The lift cylinders of an underwater digging arm hang on pins that rock in steel bosses. Please design the bearing between pin and boss.

- Boss: bore 60.0 mm, 60 mm long, welded and bored in place.
- Pin: 49.9 mm, stainless, with a grease hole near the boss's middle.
- Cylinder fork: cheeks 62 mm apart, astride the boss.
- Load on each: 73 kN in work, 78 kN at the relief pressure, 102 kN if the tool is struck.
- Motion: slow rocking, 25° at most.

It sits in silty water and is greased by hand. Four a year, and it must be replaceable in our own shop.

Slow rocking under high load with doubtful grease calls for bronze. A hardened steel bush would rust here and could gall on the stainless pin.

The bush uses the boss's whole 60 mm, of which a ring groove for grease leaves 56 mm to carry the load. In work that gives 73,000 / (50 × 56) = 26 MPa, and 36 MPa when the tool is struck. I want about 25 MPa at most for steady use. This is still about that, but a 35 mm bush with the same groove, at 47 MPa, would be too short.

It is turned from phosphor bronze with a 5 mm wall. The outside is 60.06 mm, for a light press fit that needs no screw. Pressing closes the bore by about as much, so it is turned to 50.06 mm and ends with roughly 0.1 mm of play on the pin. One end has a 1 mm chamfer outside to start it straight. There is no flange, as the fork leaves only 1 mm a side.

In a plain bore, 25° of rocking wouldn't carry grease from the pin's hole round to the loaded side. So the bore has a ring groove 4 mm wide and 1 mm deep, centred 23 mm from the unchamfered end. That end goes outboard, as the pin's hole sits 7 mm outboard of the boss's middle. Two lengthwise grooves, 4 mm wide and 1.5 mm deep, cross it and stop 8 mm short of each end. The bush is pressed in with these two square to the load.

CAD program (FreeCAD, mm):

```python
"""Cylinder bush."""

import FreeCAD as App
import Part
from FreeCAD import Vector

CLOSURE = 0.06
RAM_PIN = 50
RAM_BUSH = 60
RAM_BUSH_L = 60
RAM_PRESS = 0.06
GROOVE_WIDE = 4
RING_GROOVE_DEPTH, RING_GROOVE_AT = 1, 23  # over the pin's grease hole, from the outboard end
LONG_GROOVE_DEPTH, LONG_GROOVE_STOP = 1.5, 8  # they stop short of the ends, to keep the grease in


def turned(*points):
    """A half section, as (radius, z), to be revolved about z."""
    corners = [Vector(r, 0, z) for r, z in points]
    return Part.Face(Part.makePolygon(corners + corners[:1]))


seat, inner = (RAM_BUSH + RAM_PRESS) / 2, (RAM_PIN + CLOSURE) / 2
groove, low, high = inner + RING_GROOVE_DEPTH, RING_GROOVE_AT - GROOVE_WIDE / 2, RING_GROOVE_AT + GROOVE_WIDE / 2
bush = turned((inner, 0), (seat, 0), (seat, RAM_BUSH_L - 1), (seat - 1, RAM_BUSH_L), (inner + 0.5, RAM_BUSH_L), (inner, RAM_BUSH_L - 0.5),
              (inner, high), (groove, high), (groove, low), (inner, low)).revolve(Vector(0, 0, 0), Vector(0, 0, 1), 360)

# Two lengthwise grooves, on the y axis; the load comes along x
reach = inner + LONG_GROOVE_DEPTH
r = GROOVE_WIDE / 2
bottom, top = LONG_GROOVE_STOP, RAM_BUSH_L - LONG_GROOVE_STOP
slot = Part.Wire([
    Part.LineSegment(Vector(r, -reach, bottom + r), Vector(r, -reach, top - r)).toShape(),
    Part.Arc(Vector(r, -reach, top - r), Vector(0, -reach, top), Vector(-r, -reach, top - r)).toShape(),
    Part.LineSegment(Vector(-r, -reach, top - r), Vector(-r, -reach, bottom + r)).toShape(),
    Part.Arc(Vector(-r, -reach, bottom + r), Vector(0, -reach, bottom), Vector(r, -reach, bottom + r)).toShape(),
])
bush = bush.cut(Part.Face(slot).extrude(Vector(0, 2 * reach, 0)))

result = bush
Part.show(result)
```
